Needed: 5,000 moving seals a year for a hand valve in strong acids and ultrapure water, at 3 bar and 5 to 90 °C, for 7,300 strokes of 2.1 mm. Measured upwards from the sealing plane, it closes on a ring land of 8 to 10 mm diameter at 0 and hangs in an 18 mm chamber; its edge rests on a ledge at 12 mm, in a 23 mm counterbore with a groove 1.3 mm wide and 1.7 mm deep at its wall. An O-ring of 2 mm cord, which needs a gap of 1.5 mm, presses the edge from under a face at 15 mm. A stem with a 7 mm shoulder at 8.5 mm and an M4 stud 6 mm long drives it with 73 N. Nothing may leak past it to the stem.

One piece of PTFE does it all, so no joint is wetted: poppet, web and clamped rim. A modified grade is used for flex life. It is turned from rod, with the dry side dished last, so a single cut leaves the web while the rest is still stiff.

The web is 0.3 mm thick and arches out of the 7 mm waist at 3.5 mm radius, so it rolls as the poppet lifts and need not stretch flat. Its membrane stress is about 0.3 × 3.5 / 0.3 = 3.5 MPa.

The 10.5 mm poppet covers the land with 0.25 mm to spare all round. The rim is 1.5 mm thick, which leaves the O-ring its 1.5 mm gap. Below it a tongue 1.5 mm deep is 0.04 mm tight on both flanks of the groove but clear of its floor, so it seals without lifting the rim. The M4 thread is 7.1 mm deep, so the stud can't bottom before the shoulder seats.

The model, in CadQuery:

```python
"""Diaphragm. Poppet, web, rim and tongue in one. The web arches out of the poppet's waist, and rolls over as the poppet rises."""

from math import radians, sqrt, tan
import cadquery as cq

ROOT = 0.5
CHAMBER_D = 18
SEAT_Z = 17
RIM_D, LEDGE_Z = 23, 29
GROOVE_W = 1.3
LEAD_IN = 0.3  # on the lower edges of the skirt and the tongue
TIP_D, TIP_H = 6, 2
POPPET_D, POPPET_H = 10.5, 2
WAIST_D, WAIST_Z = 7, 4.5
WEB_T, WEB_R, WEB_DROP = 0.3, 3.5, 2
SKIRT_D, SKIRT_T = CHAMBER_D - 0.1, 0.5
RIM_H, TONGUE_H, TONGUE_GRIP = 1.5, 1.5, 0.04  # the tongue is tight on both flanks and clear of the groove's floor
TONGUE_D, TONGUE_BORE = RIM_D + 2 * TONGUE_GRIP, RIM_D - 2 * (GROOVE_W + TONGUE_GRIP)
RIM_Z = LEDGE_Z - SEAT_Z
RIM_TOP, WEB_Z = RIM_Z + RIM_H, RIM_Z - TONGUE_H
HUB_Z = WEB_Z - WEB_DROP
DISH_D, DISH_Z = SKIRT_D - 2 * SKIRT_T, WEB_Z + WEB_T
TAP_L, TAP_DRILL, TAP_DRILL_L = 7.1, 3.3, 8.2
STUD_D = 4


def drill_point(d, angle=118):
    return d / 2 / tan(radians(angle / 2))


head, waist, skirt, dish, tongue, outer = (d / 2 for d in (POPPET_D, WAIST_D, SKIRT_D, DISH_D, TONGUE_BORE, TONGUE_D))
arch_x, arch_z = waist + WEB_R, WEB_Z - WEB_R  # centre of the web's arch
hub = arch_x - sqrt((WEB_R + WEB_T) ** 2 - (HUB_Z - arch_z) ** 2)  # where the hub's top meets the web

diaphragm = (
    cq.Workplane("XZ")
    .moveTo(0, -TIP_H)
    .lineTo(TIP_D / 2, 0)
    .lineTo(head, 0)
    .lineTo(head, POPPET_H)
    .lineTo(waist, WAIST_Z)
    .lineTo(waist, arch_z)
    .tangentArcPoint((arch_x, WEB_Z), relative=False)
    .lineTo(skirt - LEAD_IN, WEB_Z)
    .lineTo(skirt, WEB_Z + LEAD_IN)
    .lineTo(skirt, RIM_Z)
    .lineTo(tongue, RIM_Z)
    .lineTo(tongue, WEB_Z + LEAD_IN)
    .lineTo(tongue + LEAD_IN, WEB_Z)
    .lineTo(outer - LEAD_IN, WEB_Z)
    .lineTo(outer, WEB_Z + LEAD_IN)
    .lineTo(outer, RIM_TOP)
    .lineTo(dish, RIM_TOP)
    .lineTo(dish, DISH_Z + ROOT)
    .tangentArcPoint((dish - ROOT, DISH_Z), relative=False)
    .lineTo(arch_x, DISH_Z)
    .tangentArcPoint((hub, HUB_Z), relative=False)
    .lineTo(0, HUB_Z)  # hub
    .close()
    .revolve(360, (0, 0, 0), (0, 1, 0))
)

# tapped M4 for the stem's stud
tap = (
    cq.Workplane("XZ", origin=(0, 0, HUB_Z))
    .polyline([
        (0, 0), (STUD_D / 2, 0), (STUD_D / 2, -TAP_L), (TAP_DRILL / 2, -TAP_L), (TAP_DRILL / 2, -TAP_DRILL_L),
        (0, -TAP_DRILL_L - drill_point(TAP_DRILL)),
    ])
    .close()
    .revolve(360, (0, 0, 0), (0, 1, 0))
)

result = diaphragm.cut(tap)
```
